- Bearing between two steel barrels that turn on each other in a lamp's friction joint.
- Datum: the joint's axis.
- Both barrel faces are 17 mm across with 0.2 mm bevels. A 9.96 mm spigot passes through the middle.
- The fixed barrel has a stop lug that must pass through: radius 5.2 to 7.4 mm, 5.1 mm long round the circle.
- The turning face has a groove from radius 5.05 to 7.55 mm over most of its circle.
- Steady clamping of 440 N. A 40 N pull on the arm tips the joint with 9.4 N m, which puts about 1,130 N on one edge.
- It should slide on the turning face only, greased, for ten years of daily use.
- Thickness up to 1 mm; 60,000 a year.

Steel sliding on steel could gall, so this is phosphor bronze, 0.5 mm thick. It is 16.6 mm across, the full flat of the barrel faces, because the outermost 0.75 mm beyond the groove does most of the bearing. The 10.2 mm bore clears the spigot.

A notch, 5.4 mm wide and open to the bore, fits round the lug. It keys the washer to the fixed barrel, so that all sliding happens on the greased turning face.

The notch's rounded corners reach 7.7 mm from the axis and leave a web of only 0.6 mm. That is the weak spot under the 1,130 N edge load. It lies between two flat faces, but it has to be proved by a pull test.

The notch is punched first, then bore and outline in one stroke. Tumbling takes off the burrs.

The model, in CadQuery:

```python
"""Thrust washer."""

import cadquery as cq

BARREL_D = 17
EDGE = 0.2
BEARING_D = 10
THRUST_D, THRUST_BORE, THRUST_T = BARREL_D - 2 * EDGE, BEARING_D + 0.2, 0.5
NOTCH_W, NOTCH_X, NOTCH_CORNER = 5.4, 7.5, 1  # in the thrust washer, for the lug


def ring(outer, inner, height):
    return cq.Workplane("XY").circle(outer / 2).circle(inner / 2).extrude(height)


notch = (
    cq.Workplane("XY")
    .box(NOTCH_X, NOTCH_W, THRUST_T, centered=(False, True, False))
    .edges("|Z")
    .fillet(NOTCH_CORNER)
)

result = ring(THRUST_D, THRUST_BORE, THRUST_T).cut(notch)
```
